A sheet-metal head of about 9 kg stands on two supports, one each side, and this is the front leg of a support. Its foot stands on a level steel pad. Straight above the foot's centre the underside of a 25 mm wide rail lies 204 mm up, and it falls 3 degrees toward the front. The rear leg meets the rail 26 mm ahead of the same point. The head's weight acts 160 mm ahead of it, and jolts may triple that weight. A cabinet's rim stands 107 mm ahead of the foot and reaches 179 mm up. Two legs are needed a year, for use in salt spray.

The weight hangs well ahead of the foot, so the leg should lean forward as far as the cabinet lets it. At 25 degrees the tube passes the rim with about 10 mm to spare; at 30 it would hit. The top then meets the rail 93 mm ahead of the foot, 67 mm from the rear leg, which spreads the support.

I take 22 × 2 mm round tube in S235. If this one leg took its side's whole moment, 9 × 9.81 × 3 / 2 × 160 = 21,200 N·mm, the stress would be 37 MPa.

Both ends are saw cuts: 25 degrees at the foot, to stand level, and 22 degrees at the top, to follow the falling rail. The length is 220 mm along the axis. With both cuts right, the leg sets its own lean when it is placed for welding. It is powder-coated with the support.

The part in build123d (millimetres):

```python
"""Front strut, drawn along z from its foot's centre at the origin; in place it leans 25 degrees toward +x, the front."""

import math
from build123d import *

PLATE = 5
TUBE_WALL = 2
RAIL = 40
RAIL_Z = 251
RAIL_TOP = RAIL_Z + RAIL / 2
HEAD_X = -298
HEAD_Z = 542
HEAD_NOD = 3
STAND_X = -470
STAND_Z = RAIL_TOP + RAIL + 2 * PLATE
STRUT_D, STRUTS = 22, {"Rear strut": (-14, 15), "Front strut": (14, 25)}  # foot from the pad's middle, lean
STAND_RAIL = 25


def sin(angle):
    return math.sin(math.radians(angle))


def cos(angle):
    return math.cos(math.radians(angle))


def slope(angle):
    """The direction that rises from +x by this angle."""
    return Vector(cos(angle), 0, sin(angle))


HEAD = Location((HEAD_X, 0, HEAD_Z), (0, HEAD_NOD, 0))


def strut_length(name):
    """From the stand's foot up to the underside of its rail."""
    foot, lean = STRUTS[name]
    under = Plane(HEAD * Pos(0, 0, -STAND_RAIL))
    return (under.origin - Vector(STAND_X + foot, 0, STAND_Z)).dot(under.z_dir) / cos(lean - HEAD_NOD)


name = "Front strut"

lean, length = STRUTS[name][1], strut_length(name)
with BuildPart() as tube:
    with BuildSketch(Plane.XY.offset(-STRUT_D)):
        Circle(STRUT_D / 2)
        Circle(STRUT_D / 2 - TUBE_WALL, mode=Mode.SUBTRACT)
    extrude(amount=length + 2 * STRUT_D)
    split(bisect_by=Plane(origin=(0, 0, 0), z_dir=slope(90 + lean)), keep=Keep.TOP)
    split(bisect_by=Plane(origin=(0, 0, length), z_dir=slope(90 + lean - HEAD_NOD)), keep=Keep.BOTTOM)

result = tube.part
```
